- Casing of a small centrifugal stage on a pool cleaner's pump; it feeds a washing nozzle through a hose.
- Datum: shaft axis at the top face of the pump's cap, z up.
- Impeller: 36 mm across, z 1.5 to 9.5, with a 13 mm hub that goes on up. It turns at 3,350 rpm, anticlockwise from above, and draws from above.
- Cap: two M3 threads at radius 27 mm, at 45° and 225° from +x.
- Hose: 8 mm bore, leaving toward -x at y 16, z 6.5; its end lies at x -27.
- Keep clear of the main propeller's hub, from z 20.5, and of four 7 mm hexagon posts at radius 40 mm on the x and y axes.
- Pressure 0.2 bar; chlorinated water.
- 3,000 a year.

At 0.2 bar the casing lifts with only 0.02 x π x 20.2² = 26 N, so ABS with 2.3 mm walls and two screws is ample. The shape, with its barb, suits injection moulding.

The chamber is 40.4 mm across, which leaves 2.2 mm round the impeller, and its roof clears the vanes by 1.2 mm. A 22 mm opening round the 13 mm hub lets water in. At 13 mm high, the casing leaves 7.5 mm below the propeller's hub for that flow.

The outlet leaves along a tangent on the side where the impeller moves toward -x, so the water keeps its speed. It ends in an 8.8 mm barb for the 8 mm hose.

The mould parts at z 6.5, through the barb's axis, so the barb needs no undercut; one slide draws its bore. The two screw lugs have their seats at the same height. The recesses round the screw heads widen upward, from 6.6 mm at the seat to 6.63 mm at the mouth. With the draft of the screw holes below them they would narrow by 0.03 mm across, against the draw.

CAD program (build123d, mm):

```python
"""Jet casing. Its rim on the pump's cap is z = 0; the barb leaves toward -x."""

import math
from build123d import *

DRAFT = 1
SEAT_DRAFT = 0.6
M3_HOLE = 3.4
JET_D, JET_HEIGHT, JET_Y, JET_RISE, JET_SCREW_R, JET_BARB = 45, 13, 16, 6.5, 27, 38
HOSE_BORE = 8
BARB_D = 8.8
UP = (Align.CENTER, Align.CENTER, Align.MIN)
FLIP = (180, 0, 0)


def tan(degrees):
    return math.tan(math.radians(degrees))


def polar(radius, degrees):
    return radius * math.cos(math.radians(degrees)), radius * math.sin(math.radians(degrees))


def ring_of(radius, count, start=0):
    return [polar(radius, start + 360 * k / count) for k in range(count)]


def boss(d, length, angle=SEAT_DRAFT, rotation=(0, 0, 0), mode=Mode.ADD):
    """A drafted round boss, d across at its root."""
    Cone(d / 2, d / 2 - length * tan(angle), length, align=UP, rotation=rotation, mode=mode)


def cored_hole(d, depth, rotation=(0, 0, 0), angle=SEAT_DRAFT):
    """A drafted hole, d across at its mouth."""
    boss(d, depth, angle, rotation, Mode.SUBTRACT)


def across(x, y=0, z=0, way=1, turn=0):
    """The place of a piece whose own z points along x, or against it where way is -1, with its own y up."""
    return Plane((x, y, z), x_dir=(0, way, 0), z_dir=(way, 0, 0)).location * Rot(0, 0, turn)


JET_SCREWS = ring_of(JET_SCREW_R, 2, 45)


def barb():
    Cone(BARB_D / 2, HOSE_BORE / 2 - 0.2, 4, align=UP)


r, wall = JET_D / 2, 2.3
with BuildPart() as casing:
    with Locations((0, 0, JET_RISE)):
        boss(JET_D, JET_HEIGHT - JET_RISE, DRAFT)
        boss(JET_D, JET_RISE, DRAFT, FLIP)
        with Locations(*JET_SCREWS):
            boss(10.5, 1.5, DRAFT)
            boss(10.5, JET_RISE, DRAFT, FLIP)
    with Locations(across(-4, JET_Y, JET_RISE, -1)):
        Cylinder(HOSE_BORE / 2 + 0.2, JET_BARB - 8, align=UP)
        with Locations((0, 0, JET_BARB - 8)):
            barb()
    cored_hole(2 * (r - wall), JET_HEIGHT - wall, angle=DRAFT)
    Cylinder(11, JET_HEIGHT, align=UP, mode=Mode.SUBTRACT)
    with Locations(*JET_SCREWS):
        cored_hole(M3_HOLE + 0.2, JET_HEIGHT)
        with Locations((0, 0, JET_RISE)):
            cored_hole(6.6, 2, angle=-SEAT_DRAFT)  # for the screw's head; widens upward, with the draw
    with Locations(across(-JET_BARB, JET_Y, JET_RISE)):
        cored_hole(5.4, JET_BARB - 7)

result = casing.part
```
